- Carries a robot's camera housing over its pan and tilt head and tilts with it, 30 degrees down to 20 up.
- Datum: the tilt shaft's axis, at mid-width; x to the rear, z up.
- Head: the shaft ends in flat faces at y ±54, each with four M4 threads on a 24 mm circle, at 45 degrees to x and z when the housing is level. The head's body between them is 88 mm wide and rounded on top to about 45 mm radius round the axis.
- Housing: a flat-bottomed tray at z 53, with M4 screws at x -66 and 40, y ±38. A screw head sits under it at x -58, y 0. The camera's 5 mm lead enters through a 16 mm grommet at x 67, y 34.
- Four small lugs fix to the sides with M4 screws at x ±38, z -34.
- Four more M4 screws go into each side, at x -63, z -3; x 38, z 15; x 63, z -3; and x 63, z 27. An M4 thumb screw goes into the left side, where y is negative, at x 14, z 41.
- Mass carried: about 1.5 kg. Rain, jolts.
- 40 a year.

An upside-down U reaches both shaft ends and gives the tray a flat seat. One blank of 3 mm 5052 with two bends makes it, with no welds to distort the 108 mm between the legs, which has to match the shaft's faces.

The top's underside lies 50 mm from the axis. The head is rounded to 45 mm, so about 5 mm stay free above it through the whole tilt. The top is 162 mm long and reaches past all four tray screws.

Those screws go down into clinch nuts pressed into 5.4 mm holes, so nobody has to hold loose nuts under the top while the tray is screwed on. Two 16 mm holes in the top clear the camera's screw head and seat the lead's grommet. Each leg has the four shaft holes, and threads cut in the sheet for the lugs and the four other screws. The left leg has one more thread, for the thumb screw. The lower corners are rounded to 14 mm.

The model, in FreeCAD:

```python
"""Camera yoke."""

import math
import FreeCAD as App
import Part
from FreeCAD import Vector

SIDES = {-1: "left", 1: "right"}
UP = (0, 0, 1)
CLEAR = {4: 4.5, 5: 5.5, 6: 6.6, 8: 9, 10: 11, 12: 12.2, 16: 16.3}
YOKE_HALF = 81
YOKE_Y = 54
YOKE_TOP = 53
YOKE_DROP = 58
YOKE_T = 3
TILT_PCD = 24
YOKE_LUGS, YOKE_STUDS, YOKE_KNOB = [(x, -34) for x in (-38, 38)], [(-63, -3), (38, 15), (63, -3), (63, 27)], (14, 41)
TRAY_SCREWS, TRAY_HOLE, TRAY_HOLE_D = [(x, y) for x in (-66, 40) for y in (-38, 38)], (67, 34), 16
CAMERA_FOOT = -58


def at(x, y, z, way=UP):
    """A place whose z points along way."""
    return Vector(x, y, z), Vector(*way)


def beside(point, y, side):
    """A place y from the middle on that side, pointing outward."""
    return at(point[0], side * y, point[1], (0, side, 0))


def polar(r, angle):
    return r * math.cos(math.radians(angle)), r * math.sin(math.radians(angle))


def ring(pcd, count=4, start=45):
    return [polar(pcd / 2, start + 360 * k / count) for k in range(count)]


def block(y, top, r):
    """A block as long as the yoke, out to y on both sides, its upper long edges rounded."""
    box = Part.makeBox(2 * YOKE_HALF, 2 * y, top + YOKE_DROP, Vector(-YOKE_HALF, -y, -YOKE_DROP))
    edges = [e for e in box.Edges
             if abs(e.CenterOfMass.z - top) < 1e-3 and abs(abs(e.CenterOfMass.y) - y) < 1e-3
             and abs(e.CenterOfMass.x) < 1e-3]
    return box.makeFillet(r, edges)


def drill(shape, places, d, depth):
    """Flat holes, down from each place."""
    return shape.cut([Part.makeCylinder(d / 2, depth, p, way * -1) for p, way in places])


y = YOKE_Y + YOKE_T
yoke = block(y, YOKE_TOP, 4 + YOKE_T).cut(block(YOKE_Y, YOKE_TOP - YOKE_T, 4))
corners = [e for e in yoke.Edges
           if abs(e.CenterOfMass.z + YOKE_DROP) < 1e-3 and abs(abs(e.CenterOfMass.x) - YOKE_HALF) < 1e-3]
yoke = yoke.makeFillet(14, corners)
yoke = drill(yoke, [beside(p, y, s) for p in ring(TILT_PCD) for s in SIDES], CLEAR[4], YOKE_T)
yoke = drill(yoke, [beside(p, y, s) for p in YOKE_LUGS + YOKE_STUDS for s in SIDES] + [beside(YOKE_KNOB, y, -1)], 4, YOKE_T)
yoke = drill(yoke, [at(*p, YOKE_TOP) for p in TRAY_SCREWS], 5.4, YOKE_T)
yoke = drill(yoke, [at(CAMERA_FOOT, 0, YOKE_TOP), at(*TRAY_HOLE, YOKE_TOP)], TRAY_HOLE_D, YOKE_T)

result = yoke
Part.show(result)
```
